This is the upper half of the right thigh's cover on a seated humanoid robot, seen closely by visitors. Datum is the hip point, with x along the thigh to the knee, y to the robot's left and z up. The lower half shell meets it at z = -10 mm, from x = 82 to 508, and is 125 mm wide at the hip and 116 at the knee. Screws of 2.9 mm enter through the lower half's sides at x = 135 and 472, z = -19; the inner faces of their seats lie at y = ±52. A 25 mm square leg bar, centred on y = 22.5, z = 0, comes in from the hip. There the cover lies in a pelvis bay that is 130 mm wide and reaches up to z = 52. It carries nothing but an occasional hand. Twenty are needed a year, for indoor use.

Twenty covers a year pay for no mould, so I print it in nylon powder with 3 mm walls and paint it. No screw should show on top. Four tabs, 12 mm wide and 8 thick, therefore hang 14 mm below the seam inside the lower half, and take the side screws in 2.3 mm pilot holes.

The sides are flat and follow the lower half's taper. The crown reaches z = 48, which leaves 4 mm under the pelvis bay, and 2.5 mm stay free on each side. Both ends are rounded like a barrel, over 52 mm at the hip and 42 at the knee. The hip end has a slot 28 mm wide, so the bar passes with 1.5 mm on each side.

The part is 425 mm long. I lay it at 45 degrees in the printer, where it needs about 320 mm each way.

The model, in CadQuery:

```python
"""Right thigh top."""

import math
import cadquery as cq

PILOT = {2.2: 1.7, 2.9: 2.3, 4.2: 3.3}  # pilot holes of tapping screws


def block(x0, x1, y0, y1, z0, z1):
    size = abs(x1 - x0), abs(y1 - y0), abs(z1 - z0)
    return cq.Workplane("XY").box(*size, centered=False).translate((min(x0, x1), min(y0, y1), min(z0, z1)))


def section(x, y0, y1, z0, z1, n):
    """The outline across X at x: y0 to y1 wide, z0 to z1 high. n: 2 an ellipse, 3 full, 6 nearly square."""
    y, half, mid, edges = (y0 + y1) / 2, (y1 - y0) / 2, (z0 + z1) / 2, []
    for high in (z1 - mid, z0 - mid):
        turns = [k * math.pi / 400 for k in range(401)]
        rise = [abs(math.sin(t)) ** (2 / n) if 0 < k < 400 else 0 for k, t in enumerate(turns)]
        fine = [cq.Vector(x, y + half * math.copysign(abs(math.cos(t)) ** (2 / n), math.cos(t)), mid + high * r) for t, r in zip(turns, rise)]
        run = [0]
        for a, b in zip(fine, fine[1:]):
            run.append(run[-1] + (b - a).Length)
        points = [fine[0]]
        for k in range(1, 12):
            s = run[-1] * k / 12
            i = sum(r <= s for r in run) - 1
            points.append(fine[i] + (fine[i + 1] - fine[i]) * ((s - run[i]) / (run[i + 1] - run[i])))
        points.append(fine[-1])
        ways = [cq.Vector(0, 0, sense * high).normalized() * (run[-1] / 12) for sense in (1, -1)]
        edges.append(cq.Edge.makeSpline(points, tangents=ways, parameters=list(range(13)), scale=False))
    return cq.Wire.assembleEdges(edges)


def rounded(row, depth):
    """Rows that close an end over depth, as a barrel about Y."""
    x, y0, y1, z0, z1, n = row
    y, z, out = (y0 + y1) / 2, (z0 + z1) / 2, []
    for f in (0.12, 0.2, 0.3, 0.4, 0.5, 0.6, 0.7, 0.8, 0.87, 0.93, 0.97, 0.99, 1):
        fy = 1 - 0.25 * (1 - f) ** 2
        out.append((x + depth * (1 - math.sqrt(1 - f * f)), y + (y0 - y) * fy, y + (y1 - y) * fy, z + (z0 - z) * f, z + (z1 - z) * f, n))
    return out


def even(rows):
    """Rows at even steps, on curves that pass through the given ones and never overshoot them."""
    steps = [math.hypot(b[0] - a[0], max(abs(v - u) for u, v in zip(a[1:5], b[1:5]))) for a, b in zip(rows, rows[1:])]
    rates = [[(v - u) / h for u, v in zip(a, b)] for a, b, h in zip(rows, rows[1:], steps)]
    slopes = [rates[0], *([2 * p * q / (p + q) if p * q > 0 else 0 for p, q in zip(a, b)] for a, b in zip(rates, rates[1:])), rates[-1]]
    out, count = [], min(max(round(sum(steps) / 15), 14), 36)
    for i in range(count):
        s, k = i * sum(steps) / (count - 1), 0
        while k < len(steps) - 1 and s > steps[k]:
            s, k = s - steps[k], k + 1
        t, h = s / steps[k], steps[k]
        out.append([(1 + 2 * t) * (1 - t) ** 2 * a + t * (1 - t) ** 2 * h * p + t * t * (3 - 2 * t) * b + t * t * (t - 1) * h * q for a, b, p, q in zip(rows[k], rows[k + 1], slopes[k], slopes[k + 1])])
    return out


def laid(rows, wall, start, end):
    def slope(k, i):
        a, b = rows[max(k - 1, 0)], rows[min(k + 1, len(rows) - 1)]
        return (b[i] - a[i]) / (b[0] - a[0])

    inner = [(r[0], *(r[i] + wall * math.hypot(1, slope(k, i)) * (1 if i % 2 else -1) for i in range(1, 5)), r[5]) for k, r in enumerate(rows)]
    first, *middle, last = inner
    first = (first[0] + wall, *first[1:])
    last = (last[0] - wall, *last[1:])
    return even(rounded(first, start - wall) + middle + rounded(last, wall - end)[::-1])


def body(rows, wall, start, end):
    """A smooth solid along X through rows (x, y0, y1, z0, z1, n). start, end: depths that close the ends. With wall: the room inside it."""
    return cq.Workplane(obj=cq.Solid.makeLoft([section(*row) for row in laid(rows, wall, start, end)]))


THIGH_BAR = 25
SHIN_BAR = 20
SHELL_WALL = 3
THIGH_ROWS = ((82, -66, 66, -64, 47, 4), (165, -65, 65, -63, 48, 4.6), (230, -64, 64, -57, 47, 4.8), (420, -62, 62, -56, 43, 4.8), (508, -61, 61, -56, 42, 4.2))
THIGH_FLAT = (62.5, 58)  # its flat sides lie so far from the middle at hip and knee
THIGH_ENDS = dict(start=52, end=42)
THIGH_SEAM, THIGH_SCREWS = -10, (135, 472)


def thigh_skin(wall=0.0):
    left = [(THIGH_ROWS[0][0] - 1, THIGH_FLAT[0] - wall), (THIGH_ROWS[-1][0] + 1, THIGH_FLAT[1] - wall)]
    flats = cq.Workplane("XY").polyline(left + [(x, -y) for x, y in left[::-1]]).close().extrude(100, both=True)
    return body(THIGH_ROWS, wall, **THIGH_ENDS).intersect(flats)


THIGH_BAR_Y = (SHIN_BAR + THIGH_BAR) / 2
THIGH_TAB_Y, THIGH_TAB_DROP = 52, 9  # the upper half's tabs end so far from the middle, and take screws so far under the seam


def thigh_bar_way(side):
    half = THIGH_BAR / 2 + 1.5
    return block(50, 130, -side * THIGH_BAR_Y - half, -side * THIGH_BAR_Y + half, -half, half)


def thigh_tab(x, s):
    return block(x - 6, x + 6, s * (THIGH_TAB_Y - 8), s * THIGH_TAB_Y, THIGH_SEAM - THIGH_TAB_DROP - 5, THIGH_SEAM + 12)


def make_thigh_top(side):
    shell = thigh_skin().cut(thigh_skin(SHELL_WALL))
    shell = shell.intersect(block(0, 600, -100, 100, THIGH_SEAM, 100))
    middle = thigh_skin(SHELL_WALL / 2)
    for x in THIGH_SCREWS:
        for s in (-1, 1):
            root = block(x - 6, x + 6, s * (THIGH_TAB_Y - 1), s * 70, THIGH_SEAM + 1, THIGH_SEAM + 12).intersect(middle)
            shell = shell.union(thigh_tab(x, s).union(root))
    shell = shell.cut(thigh_bar_way(side))
    pilots = (
        cq.Workplane("XZ")
        .pushPoints([(x, THIGH_SEAM - THIGH_TAB_DROP) for x in THIGH_SCREWS])
        .circle(PILOT[2.9] / 2)
        .extrude(100, both=True)
    )
    # A thigh's half lies across the diagonal of the printer's room.
    return shell.cut(pilots).rotate((0, 0, 0), (0, 1, 0), 45)


result = make_thigh_top(-1)
```
